A motion platform stands on six radial beams that reach out from under its drum to the feet. We need 240 a year. Distances run outward along the beam from the drum's axis.

- The beam fills the 60 mm between the floor plate above and a tie plate below.
- M8 bolts pass down through it at 81, 125 and 379, each in a spacer sleeve 14 across that rests on the tie plate or washer below.
- At 552 the foot's M12 stud screws up into a block 60 long, 20 wide and 54.5 high. M8 screws from above hold the block at 532 and 572. The foot's lock nut, 18 across flats, tightens against the block from below.
- The six beams lie at 60° and are set 23 aside in alternating directions, so neighbours converge in pairs. They must not touch.
- The foot pushes up with 1.9 kN at worst. A crank presses on the upper edge with 0.6 kN, about 395 out.

A beam that bends about one axis and has to house a 54.5 mm block suits rectangular tube. I take 30 × 60 × 2.5 in S235, sawn to length and drilled in a jig from above and below.

The worst stress is at the bolt at 379: 1.9 kN × 173 mm = 330 N m. With both bolt holes taken out, the section modulus there is about 4,300 mm³, so the stress is 77 MPa against 235.

The tube runs from 68 to 585. Two converging neighbours would meet at 66, so the inner end keeps them about 2 mm apart.

The holes differ between top and bottom. Above, 9 mm passes the M8 screws only, so the upper wall rests on the sleeves. Below, 14.5 mm lets the sleeves in. At the foot, 21.5 mm below lets the lock nut through to the block; a 13.5 mm hole above it stays free.

CAD program (CadQuery, mm):

```python
"""Outrigger."""

import cadquery as cq

CLEAR = {3: 3.4, 4: 4.5, 5: 5.5, 6: 6.6, 8: 9, 12: 13.5}  # clearance holes, by thread
TUBE_W, TUBE_H, TUBE_WALL, TUBE_CORNER = 30, 60, 2.5, 4
TUBE_OUT = 585
TUBE_IN = 68  # converging neighbours would touch at 66
INNER_BOLTS = (81, 125)
OUTER_BOLT = 379
SLEEVE_HOLE = 14.5
FOOT_R, FOOT_SCREW = 552, 20
LOCK_NUT_HOLE = 21.5  # lets the foot's lock nut bear on the block


def both(values):
    return [sign * v for sign in (-1, 1) for v in values]


def bar(width, height, corner):
    return (
        cq.Workplane("YZ", origin=(TUBE_IN, 0, 0))
        .rect(width, height)
        .extrude(TUBE_OUT - TUBE_IN)
        .edges("|X")
        .fillet(corner)
    )


TUBE_BOLTS = (*INNER_BOLTS, OUTER_BOLT)
UPPER_HOLES = [
    *[(x, CLEAR[8]) for x in TUBE_BOLTS],
    (FOOT_R, CLEAR[12]),
    *[(FOOT_R + x, CLEAR[8]) for x in both([FOOT_SCREW])],
]
UNDER_HOLES = [*[(x, SLEEVE_HOLE) for x in TUBE_BOLTS], (FOOT_R, LOCK_NUT_HOLE)]

tube = bar(TUBE_W, TUBE_H, TUBE_CORNER).cut(
    bar(TUBE_W - 2 * TUBE_WALL, TUBE_H - 2 * TUBE_WALL, TUBE_CORNER - TUBE_WALL)
)
for x, d in UPPER_HOLES:
    tube = tube.cut(cq.Workplane("XY").center(x, 0).circle(d / 2).extrude(TUBE_H))
for x, d in UNDER_HOLES:
    tube = tube.cut(cq.Workplane("XY").center(x, 0).circle(d / 2).extrude(-TUBE_H))

result = tube
```
